- A cross wall for the lower hull of a small tracked vehicle, 12 a year. It keeps the two side walls square between the bars that carry the tracks, at x = 210 and x = 375.
- It stands at x = 290 (x rearward from the sprocket axis, heights from the floor).
- Side walls: inner faces 302 mm apart.
- Belly: upper face at 306 mm.
- Battery box floor above: underside at 599 mm where x = 290, falling 18.5° rearward.
- Six cables must pass, four of 9 mm and two of 5 mm, spread over the hull's width, with room for a hand to lay them.
- All neighbours are aluminium, permanently joined. The space is dry.
- Each track loads its wall with up to 19 kN through three bars.

What matters here is a closed frame round the hull's section; the middle of the plate does little. So I cut a 6 mm plate with one large window. The walls want to lean in or out under the tracks, and the frame's corners resist that.

The rim is 35 mm wide at the sides and top and 44 mm at the bottom. The window is 232 × 212 mm, enough for a forearm and all six cables. Its corners have 25 mm radii, because bending of the frame peaks there. Left as the laser cuts them, the window's edges would be sharp enough to cut a hand or chafe a cable, so they have a 0.5 mm chamfer on both faces.

The laser cuts outline and window in one go, and 5052 welds to its aluminium neighbours. The top edge is cut square at 597 mm, to suit the sloping floor at the plate's rear face. At the front face that leaves a 2 mm gap, which the weld fills, and saves bevelling the edge.

The part in build123d (millimetres):

```python
"""Rear bulkhead. X runs across the hull from its middle, Y up from the floor, Z rearward from the plate's front face, which stands at the brief's x = 290."""

import math
from build123d import *

WALL = 10
SKIN = 6
HULL_HALF = 161
HULL_IN = HULL_HALF - WALL
BELLY_Z = 300
SPONSON_Z = 632
BULKHEAD_X = (-150, 290)
BOX_AT, BOX_TILT = (192, SPONSON_Z), 18.5


def turn_at(before, at, after):
    """The two directions at a corner, and the angle by which it turns left."""
    a, b = (Vector(*at[:2]) - Vector(*before[:2])).normalized(), (Vector(*after[:2]) - Vector(*at[:2])).normalized()
    return a, b, math.atan2(a.cross(b).Z, a.dot(b))


def outline(points, radius=0, bevel=False):
    """A face through corners (x, y) or (x, y, radius); with bevel the third size is a chamfer."""
    if sum(p[0] * q[1] - q[0] * p[1] for p, q in zip(points, [*points[1:], points[0]])) < 0:
        points = points[::-1]
    corners = []
    for i, p in enumerate(points):
        a, b, turn = turn_at(points[i - 1], p, points[(i + 1) % len(points)])
        size, at = p[2] if len(p) > 2 else radius, Vector(*p[:2])
        back = size if bevel else size * math.tan(abs(turn) / 2)
        corners.append((at - a * back, at + b * back, a))
    with BuildSketch(mode=Mode.PRIVATE) as face:
        with BuildLine():
            for (start, end, way), (following, _, _) in zip(corners, [*corners[1:], corners[0]]):
                if (end - start).length > 1e-6:
                    Line(start, end) if bevel else TangentArc(start, end, tangent=way)
                if (following - end).length > 1e-6:
                    Line(end, following)
        make_face()
    return face.sketch


def box_floor(x):
    return BOX_AT[1] - (x - BOX_AT[0]) * math.tan(math.radians(BOX_TILT))


top = box_floor(BULKHEAD_X[1] + SKIN)
window_from = BELLY_Z + 50

with BuildPart() as plate:
    with BuildSketch():
        add(outline([(-HULL_IN, BELLY_Z + SKIN), (HULL_IN, BELLY_Z + SKIN), (HULL_IN, top), (-HULL_IN, top)]))
        add(outline([(35 - HULL_IN, window_from), (HULL_IN - 35, window_from), (HULL_IN - 35, top - 35), (35 - HULL_IN, top - 35)], 25), mode=Mode.SUBTRACT)
    extrude(amount=SKIN)
    # The window's edges on both faces, for the hand and the cables that pass
    chamfer([edge for face in plate.faces().filter_by(Plane.XY) for wire in face.inner_wires() for edge in wire.edges()], 0.5)

result = plate.part
```
